Inside the chest of a small fighting robot, a cross wall ties the two chest sides, carries the controller board and holds a cover that swings up. Measure from the chest's middle and lower edge, and backward from the cover's rear plane. The sides stand at ±38 mm, each with two M3 holes at heights 16 and 30, 3 mm back; floor and deck lie at 2 and 45.5 mm, and over the middle ±15 mm the deck is cut away to 6.3 mm back, for the hinge. The board's front face is 12 mm back, with M2 holes at ±34.3 mm and heights 10.8 and 37.2. Its sockets and leads must stay reachable from the front over ±30.4 mm, from height 4.6 (8 near the middle) to 42.4. The cover has 1.6 mm screws at 0 and ±35 mm, height 4.8, and turns on a 1.5 mm pin 2 mm ahead of the plane at height 47.3, its own knuckles starting 8.5 mm from the middle. In a fall, an estimated 860 N reaches the wall's two sides through the cover. One is built each year.

The sockets decide the shape: the wall becomes a frame round a 62 mm wide window, open from height 4.2 to 42.6. That leaves sides 7 mm wide, a 2.9 mm lintel and a 2.2 mm sill, which rises round the middle cover screw.

I mill it from ABS, 6 mm thick, so that the M3 threads in its ends keep 1.5 mm of plastic on each side. In a fall the four screws share 860 N: 215 N on 3 x 7 mm of thread is about 10 MPa.

Four posts, 5.4 mm across and 6 mm long, stand on the back and carry the board on blind M2 threads. They lie on the wide sides, clear of the window. Two knuckles, 2.8 mm wide, rise above the top edge between those of the cover and take the hinge pin. They are milled in one with the wall.

The part in build123d (millimetres):

```python
"""Bulkhead. Ties the chest sides, and carries the cover and, on four posts, the controller.

y runs backward, and the cover's rear plane lies at y = -31.5.
"""

import math
from build123d import *

PLATE = 6
CORNER = 2.4
THICK = 3.04
PITCH = {1.6: 0.35, 2: 0.4, 3: 0.5}
CHEST_IN = 38
CHEST_OUT = 51
CHEST_H = 45.5
CHEST_FRONT = -33.5
FLOOR_Z = -1
FLOOR_TOP = FLOOR_Z + THICK
BULKHEAD_FRONT = CHEST_FRONT + 2
BULKHEAD_BACK = BULKHEAD_FRONT + PLATE
COVER_RIM = CHEST_FRONT - 1
HINGE = (CHEST_FRONT, CHEST_H + 1.8)
KNUCKLE_H = 3.6
PIN_HOLE = 1.55
BOARD_T = 1.6
CONTROLLER_Z = 24
CONTROLLER_HOLES = (68.6, 26.4)
BOARD_FRONT = BULKHEAD_BACK + 6
BOARD_BACK = BOARD_FRONT + BOARD_T
X = Vector(1, 0, 0)
Y = Vector(0, 1, 0)
DOWN = (Align.CENTER, Align.CENTER, Align.MAX)
CUT = Mode.SUBTRACT


def front(y):
    """Sketch plane (x, z) at depth y; it extrudes forward."""
    return Plane.XZ.offset(-y)


def level(z):
    return Plane.XY.offset(z)


def heads(out, *points):
    """Screw places: the faces that the heads bear on, looking toward the driver."""
    return [Plane(point, z_dir=out) for point in points]


def on(frame, z, points, way=1):
    return heads(frame.z_dir * way, *[frame.from_local_coords((x, y, z)) for x, y in points])


def grid(pitch, x=0):
    return sorted({(x + i * pitch[0] / 2, j * pitch[1] / 2) for i in (-1, 1) for j in (-1, 1)})


def belt(*wheels):
    """The outline that a belt takes, anticlockwise round wheels (x, y, r): r < 0 bends inward, r = 0 is a sharp corner."""
    pairs = list(zip(wheels, wheels[1:] + wheels[:1]))
    ways = [math.atan2(b[1] - a[1], b[0] - a[0]) + math.asin((a[2] - b[2]) / math.dist(a[:2], b[:2])) for a, b in pairs]
    edges = []

    def touch(wheel, way):
        return wheel[0] + wheel[2] * math.sin(way), wheel[1] - wheel[2] * math.cos(way)

    for (a, b), come, go in zip(pairs, ways, ways[1:] + ways[:1]):
        edges.append(Edge.make_line(touch(a, come), touch(b, come)))
        if b[2]:
            turn = (go - come) % math.copysign(math.tau, b[2])
            edges.append(Edge.make_three_point_arc(touch(b, come), touch(b, come + turn / 2), touch(b, go)))
    return Face(Wire(edges))


def block(x0, x1, y0, y1, z0, z1, r=0, mode=Mode.ADD):
    """A box between these faces, its upright edges rounded to r."""
    with BuildSketch(level(z0)) as plan:
        with Locations(((x0 + x1) / 2, (y0 + y1) / 2)):
            RectangleRounded(abs(x1 - x0), y1 - y0, r) if r else Rectangle(abs(x1 - x0), y1 - y0)
    extrude(plan.sketch, z1 - z0, mode=mode)


def bore(places, d, depth, under=0):
    with Locations(*[p.offset(-under).location for p in places]):
        Cylinder(d / 2, depth, align=DOWN, mode=CUT)


def drilled(places, d, depth, under=0):
    """Blind holes that end in the drill's point."""
    bore(places, d, depth, under)
    with Locations(*[p.offset(-under - depth).location for p in places]):
        Cone(0, d / 2, 0.3 * d, align=DOWN, mode=CUT)


def tapped(places, d, depth, under=0, blind=False):
    """Threads that begin `under` below the heads; a blind one has its drilled end and point."""
    bore(places, d, depth, under)
    if blind:
        drilled(places, d - PITCH[d], 3 * PITCH[d], under + depth)


BULKHEAD_SCREWS = {s: heads(X * s, *[(s * CHEST_OUT, BULKHEAD_FRONT + PLATE / 2, z) for z in (16, 30)]) for s in (1, -1)}
COVER_SCREWS = heads(-Y, *[(x, COVER_RIM + 0.5, 4.8) for x in (-35, 0, 35)])
CONTROLLER_SEAT = Plane((0, BOARD_BACK, CONTROLLER_Z), x_dir=X, z_dir=-Y)
CONTROLLER_SCREWS = on(CONTROLLER_SEAT, 0, grid(CONTROLLER_HOLES), -1)


def knuckles(x0, x1, back):
    for s in (1, -1):
        block(s * x0, s * x1, HINGE[0] - 2, back, CHEST_H, CHEST_H + KNUCKLE_H)


sill, lintel, half = FLOOR_TOP + 2.2, CHEST_H - 2.9, 31 - CORNER
with BuildPart() as wall:
    with BuildSketch(front(BULKHEAD_BACK)):
        with Locations((0, (FLOOR_TOP + CHEST_H) / 2)):
            Rectangle(2 * CHEST_IN, CHEST_H - FLOOR_TOP)
        left = [(6.5, sill + CORNER, CORNER), (half, sill + CORNER, CORNER), (half, lintel - CORNER, CORNER)]
        add(belt((0, COVER_SCREWS[1].origin.Z, -3), *left, *[(-x, z, r) for x, z, r in reversed(left)]), mode=CUT)
    extrude(amount=PLATE)
    knuckles(2.6, 5.4, BULKHEAD_BACK - 2)
    with BuildSketch(CONTROLLER_SEAT.offset(BOARD_T)):
        with Locations(*grid(CONTROLLER_HOLES)):
            Circle(2.7)
    extrude(amount=BOARD_FRONT - BULKHEAD_BACK)
    for s in (1, -1):
        tapped(BULKHEAD_SCREWS[s], 3, 8, CHEST_OUT - CHEST_IN)
    tapped(CONTROLLER_SCREWS, 2, 5.5, BOARD_T, blind=True)
    tapped(COVER_SCREWS, 1.6, PLATE, BULKHEAD_FRONT - COVER_RIM - 0.5)
    bore(heads(X, (8, *HINGE)), PIN_HOLE, 16)

result = wall.part
```
